This part joins a 59 kg bag gripper to a robot flange to ISO 9409-1-160-6-M10 (first screw at 0 degrees, 10 mm dowel at 90), whose screws are driven from below. The datum is the gripper frame's flat top: it has a 100 mm through bore, six 11 mm holes on a 160 circle starting at 30 degrees, an 8 mm dowel hole at radius 66 and 45 degrees, and 18 mm holes under the robot's screws. A cylinder 65.5 square with 9 mm corner radii rises 60 through the bore, with a port at height 51.8 at 90 degrees for a 13 mm hexagon and a switch screw to reach at 42 on the opposite side; boxes beside it, which the robot's arm passes over, stand 65 high, the load is 2.1 kN down with 350 N m of tilt, from 1 g sideways on the gripper and a 50 kg bag, and 40 are needed a year.

The robot has to clear boxes 65 high and a cylinder 60 high, so I set the faces 72 apart. The cylinder measures 85.2 across its rounded corners; a 90 bore clears it by 2.4 all round. With a 10 mm wall, and less its side holes, the neck's section modulus is still over 50,000 mm³, so 350 N m makes less than 7 MPa. Room sets the neck's size, not strength, and 6061 is ample.

It is turned from round bar in two chuckings, as a casting pattern would not pay at 40 a year. Pilot and spigot are 0.04 under 100. The 220 flange is 10 thick, the 190 base 12. The base has 18 mm holes in line with the flange's 11 mm ones, so screws and key pass from below. Both dowel holes are 0.03 under size for a press fit. A 17 mm side hole passes the port's hexagon, 15 across corners, and a 24 mm one opposite gives access to the switch.

The model, in build123d:

```python
"""Adapter."""

import math
from build123d import *

LEAD_IN = 0.5  # chamfer on the bore's lower end, spigot, pilot and the rims of base and flange
CLEAR = {3: 3.4, 4: 4.5, 5: 5.5, 6: 6.6, 8: 9, 10: 11, 12: 13.5}  # clearance holes, ISO 273 medium
PILLOW_H = 36.5
BLOCK_H = 30
PLATE_T = 12
PLATE_TOP = PILLOW_H + PLATE_T
TUBE_H = 100
PAD_T = 12
PAD_Z = PLATE_TOP + BLOCK_H
TUBE_Z = PAD_Z + PAD_T
FRAME_TOP = TUBE_Z + TUBE_H
TOP_T = 10
WEB_H = 100
WEB_LOW = FRAME_TOP - TOP_T - WEB_H
FLANGE_D, FLANGE_T, FLANGE_PCD, PILOT_D, PILOT_H = 220, 10, 160, 100, 5
ADAPTER_H, NECK_D, NECK_BORE = 72, 110, 90
BASE_D, BASE_T, SPIGOT_D, SPIGOT_H = 190, 12, 100, 4
NECK_HOLE_D, NECK_HOLE_Z = 24, 42  # behind it lies the clamp screw of the cylinder's switch
NECK_PORT_D = 17  # for the hexagon in the cylinder's port
ACCESS_D = 18  # a flange screw and its key pass through the frame's top and the base
FLANGE_DOWEL = 10
BASE_DOWEL = 8
DOWEL_PRESS = 0.03
PILOT_PLAY = 0.04


def polar(radius, degrees):
    return radius * math.cos(math.radians(degrees)), radius * math.sin(math.radians(degrees))


FLANGE_HOLES = [polar(FLANGE_PCD / 2, 60 * k) for k in range(6)]
BASE_HOLES = [polar(FLANGE_PCD / 2, 30 + 60 * k) for k in range(6)]
FLANGE_DOWEL_AT, BASE_DOWEL_AT = polar(FLANGE_PCD / 2, 90), polar(66, 45)
PRESS_STROKE = 125
PRESS_PORT = 8.2
PRESS_CAP = (10, 20)
PRESS_PISTON = 15
PRESS_L = sum(PRESS_CAP) + PRESS_PISTON + PRESS_STROKE
PRESS_TOP = WEB_LOW + PRESS_L
NECK_PORT_Z = PRESS_TOP - PRESS_PORT - FRAME_TOP


def aim(at, way):
    """A place whose z axis points the given way."""
    return Plane(origin=at, z_dir=way).location


def turned(points):
    """A solid of revolution about z, from (radius, z) points."""
    with BuildPart() as solid:
        with BuildSketch(Plane.XZ):
            Polygon(*points, align=None)
        revolve(axis=Axis.Z)
    return solid.part


NECK_HOLES = [(NECK_HOLE_D, NECK_HOLE_Z, -1), (NECK_PORT_D, NECK_PORT_Z, 1)]  # diameter, height, side

c, top, under = LEAD_IN, ADAPTER_H + PILOT_H, ADAPTER_H - FLANGE_T
spigot, pilot = (SPIGOT_D - PILOT_PLAY) / 2, (PILOT_D - PILOT_PLAY) / 2
with BuildPart() as adapter:
    add(turned([(NECK_BORE / 2, c - SPIGOT_H), (NECK_BORE / 2 + c, -SPIGOT_H), (spigot - c, -SPIGOT_H), (spigot, c - SPIGOT_H), (spigot, 0),
                (BASE_D / 2 - c, 0), (BASE_D / 2, c), (BASE_D / 2, BASE_T), (NECK_D / 2, BASE_T), (NECK_D / 2, under),
                (FLANGE_D / 2, under), (FLANGE_D / 2, ADAPTER_H - c), (FLANGE_D / 2 - c, ADAPTER_H), (pilot, ADAPTER_H), (pilot, top - c), (pilot - c, top),
                (NECK_BORE / 2, top)]))
    with BuildSketch(Plane.XY.offset(under)):
        with Locations(*FLANGE_HOLES):
            Circle(CLEAR[10] / 2)
        with Locations(FLANGE_DOWEL_AT):
            Circle((FLANGE_DOWEL - DOWEL_PRESS) / 2)
    extrude(amount=FLANGE_T, mode=Mode.SUBTRACT)
    with BuildSketch():
        with Locations(*FLANGE_HOLES):
            Circle(ACCESS_D / 2)
        with Locations(*BASE_HOLES):
            Circle(CLEAR[10] / 2)
        with Locations(BASE_DOWEL_AT):
            Circle((BASE_DOWEL - DOWEL_PRESS) / 2)
    extrude(amount=BASE_T, mode=Mode.SUBTRACT)
    for d, z, side in NECK_HOLES:
        with Locations(aim((0, side * NECK_D / 2, z), (0, side, 0))):
            Hole(d / 2, NECK_D / 2)

result = adapter.part
```
